Two folding blades of a drone's propeller turn between a pair of plates held 12 mm apart. This job is the lower plate, which lies on the motor.

From the rotor's axis:
- a 10.02 mm pilot on the motor rises 3 mm and centres the plate;
- four M3 screws pass through on a 20 mm circle, at 45 degrees to the blades' line;
- a spacer, 40 mm long and 24 mm wide, is clamped on top in the middle;
- at 39 mm to each side stands a steel bush. Its 5.98 mm spigot enters the plate by 1.4 mm from above, and a countersunk M4 screw from below holds it. The screw's head is 8.96 mm wide and 2.48 mm high and may not stand proud.

The blades' round eyes, 14 mm in radius, turn on the bushes. At 4,200 rpm each blade pulls outward with 2.9 kN, half of it in this plate. Outdoor use; 600 a year.

The thickness comes from the bush joint. A spigot of 1.4 mm and a screw head of 2.48 mm meet in the same hole, 3.88 mm together, so 4 mm keeps the head from bottoming on the bush.

The same joint decides the strength. The narrowest section is beside the pilot hole, 14 x 4 = 56 mm², and half a blade's pull, 1.45 kN, makes only 26 MPa there. The spigot presses far harder: its end has a 0.2 mm chamfer, so it bears on 1.2 mm of the hole's depth, and 1.45 kN on 5.98 x 1.2 = 7.2 mm² makes 202 MPa. I take 7075-T6, which yields at about 500 MPa, because these thin rims of the bush holes take the blades' load at every start.

The ends have a 15 mm radius, just more than the blades' eyes, and the waist is 24 mm, like the spacer. Blends of 20 mm join them without a notch.

The outline and the screw holes are laser-cut. Pilot and bush holes need close fits that a laser edge doesn't give, so they are left out of the cut, then drilled and reamed in a jig. The countersinks lie underneath.

The model, in CadQuery:

```python
"""Lower hub plate."""

import cadquery as cq

CLEAR = {2: 2.4, 2.5: 2.9, 3: 3.4, 4: 4.5, 5: 5.5}  # clearance holes, by thread
SINK = {3: 6.72, 4: 8.96}  # countersinks for ISO 10642
PILOT_D = 10
PROP_PCD = 20  # propeller face: four M3 on a 20 mm circle
PIVOT_R = 39
HUB_END_R = 15
HUB_WAIST = 24
HUB_BLEND = 20
HUB_T = 4
BUSH_SPIGOT_D = 6

PIVOTS = [(-PIVOT_R, 0), (PIVOT_R, 0)]


def hub_blank():
    return (
        cq.Workplane("XY")
        .rect(2 * PIVOT_R, HUB_WAIST)
        .extrude(HUB_T)
        .pushPoints(PIVOTS)
        .circle(HUB_END_R)
        .extrude(HUB_T)
        .edges("|Z")
        .edges("<Y or >Y")  # where the waist meets the round ends
        .fillet(HUB_BLEND)
    )


plate = (
    hub_blank()
    .faces(">Z")
    .workplane(origin=(0, 0, 0))
    .hole(PILOT_D + 0.03)
    .polarArray(PROP_PCD / 2, 45, 360, 4)
    .hole(CLEAR[3])
    .faces("<Z")
    .workplane(origin=(0, 0, 0))
    .pushPoints(PIVOTS)
    .cskHole(BUSH_SPIGOT_D, SINK[4], 90)
)

result = plate
```
